A soft layer is wanted where a gloved palm holds a welding electrode holder and squeezes with up to 300 N. It covers a hard nylon core from x 141 (from the holder's nose) to a slanted collar at about x 230: the core is oval, 27 mm across at the front, and by x 213 it has grown to 29 mm wide and reaches 19 mm below the axis and 13.5 mm above it. Both collars stand 1.5 mm above the core, as do five stars on each flank, spaced 13.2 mm from x 159 and growing from about 9 to 14 mm; the stars should stay visible. The hand pulls rearward when a stuck rod is torn off, and 100,000 a year are needed.

A sleeve pulled on afterwards could creep and turn, so the grip is thermoplastic elastomer, moulded as a second shot over the core. It is 1.5 mm thick and finishes level with collars and stars. The mould shuts off on them, and the stars lock the layer against sliding and turning.

Ribs run across the grip to hold the glove: six on the lever's side and five opposite, 12.7 mm apart, 2.4 mm wide and 0.9 mm high. Their backs are round, and their ends hook toward the jaws. The six stand on a field raised by 0.25 mm; their 0.9 mm counts from the plain surface beside it, so they rise 0.65 mm above the field. All the ribs face up or down and none lies on the flanks, so the stars stay clear.

CAD program (FreeCAD, mm):

```python
"""Grip. Elastomer, moulded over the handle and level with its stars."""

from math import cos, radians, sin, tan

import FreeCAD as App
import Part
from FreeCAD import Vector

GRIP_X = 141
GRIP_T = 1.5
GRIP_END = [(205, -30, 0), (228.5, 2, 45), (239, 30, 0)]
GRIP = ((GRIP_X, 15, 15, 15), (159, 14.5, 15, 14.5), (177, 15, 15, 14.5), (195, 17, 15, 15), (213, 20.5, 15, 16), (231, 24, 15, 16.5), (249, 27.5, 15, 17))
STAR_FIRST, STAR_PITCH, STAR_Y, STAR_SIZES, STAR_STRETCH, STAR_WAIST = 159, 13.2, 1, (4.6, 5.2, 5.9, 6.2, 6.8), 1.2, 0.4
RIB_FIRST, RIB_PITCH, RIB_W, RIB_H, RIB_HOOK = 155.2, 12.7, 2.4, 0.9, (1.8, 3)
RIB_ROWS = [(1, 6, 16.5), (-1, 5, 12.5)]  # side, count, length
FIELD_X, FIELD_W, FIELD_R, FIELD_H = (148.5, 225), 23, 9, 0.25


def outline(corners):
    """A closed wire with a radius at each corner."""
    points = [Vector(x, y, 0) for x, y, _ in corners]
    bends = []
    for i, (_, _, radius) in enumerate(corners):
        point = points[i]
        back = (points[i - 1] - point).normalize()
        ahead = (points[(i + 1) % len(points)] - point).normalize()
        half = back.getAngle(ahead) / 2
        reach = radius / tan(half)
        inward = (back + ahead).normalize()
        crest = point + inward * (radius / sin(half) - radius)
        bends.append((point + back * reach, crest, point + ahead * reach))

    edges = []
    for i, (start, crest, end) in enumerate(bends):
        edges.append(Part.LineSegment(bends[i - 1][2], start).toShape())
        if corners[i][2]:
            edges.append(Part.Arc(start, crest, end).toShape())
    return Part.Wire(edges)


def prism(wire, height):
    """An outline that faces the lever, extruded from Y = 0."""
    solid = Part.Face(wire).extrude(Vector(0, 0, height))
    return solid.rotated(Vector(0, 0, 0), Vector(1, 0, 0), -90)


def slab(wire, half, x=0, y=0):
    """A side outline, extruded to both sides of Z = 0."""
    return Part.Face(wire).extrude(Vector(0, 0, 2 * half)).translated(Vector(x, y, -half))


def oval(x, y, wide, tall):
    """An ellipse across the holder, from its half width and half height."""
    center = Vector(x, y, 0)
    if tall > wide:
        ellipse = Part.Ellipse(Vector(x, y + tall, 0), Vector(x, y, wide), center)
    else:
        ellipse = Part.Ellipse(Vector(x, y, -wide), Vector(x, y + tall, 0), center)
    return Part.Wire(ellipse.toShape())


def oval_loft(rows, grow=0):
    ovals = [
        oval(x, (above - below) / 2, half + grow, (above + below) / 2 + grow)
        for x, below, above, half in rows
    ]
    return Part.makeLoft(ovals, True, False, False, 8)


def star(size):
    points = [((STAR_WAIST if i % 2 else 1) * size, radians(90 + 36 * i)) for i in range(10)]
    return outline([(r * cos(a), r * sin(a) * STAR_STRETCH, 0.2) for r, a in points])


def grip_room():
    """The length of the handle that the grip covers, less the hard core and its stars."""
    room = slab(outline([(GRIP_X, -30, 0), *GRIP_END, (GRIP_X, 30, 0)]), 30)
    room = room.cut(oval_loft(GRIP, -GRIP_T))
    for i, size in enumerate(STAR_SIZES):
        room = room.cut(slab(star(size), 30, STAR_FIRST + i * STAR_PITCH, STAR_Y))
    return room


def rib(span):
    """A rib across the grip, with a round back and both ends hooked toward the jaws."""
    (reach, wide), end = RIB_HOOK, span / 2
    side = [(RIB_W, end - 1.2, 4), (-reach, end, 0.4), (-reach, end - wide, 0.4), (0, end - wide - 1.2, 1)]
    return outline(side + [(x, -y, r) for x, y, r in side[::-1]])


def grip_relief():
    """The raised field and the ribs, as solids that reach in to the axis."""
    (start, end), half = FIELD_X, FIELD_W / 2
    corners = [(start, -half), (end, -half), (end, half), (start, half)]
    field = prism(outline([(x, y, FIELD_R) for x, y in corners]), 30)
    relief = [field.common(oval_loft(GRIP, FIELD_H))]

    rib_room = oval_loft(GRIP, RIB_H)
    for side, count, span in RIB_ROWS:
        solid = prism(rib(span), 30 * side)
        for i in range(count):
            relief.append(solid.translated(Vector(RIB_FIRST + i * RIB_PITCH, 0, 0)).common(rib_room))
    return relief


result = oval_loft(GRIP).fuse(grip_relief()).common(grip_room())
Part.show(result)
```
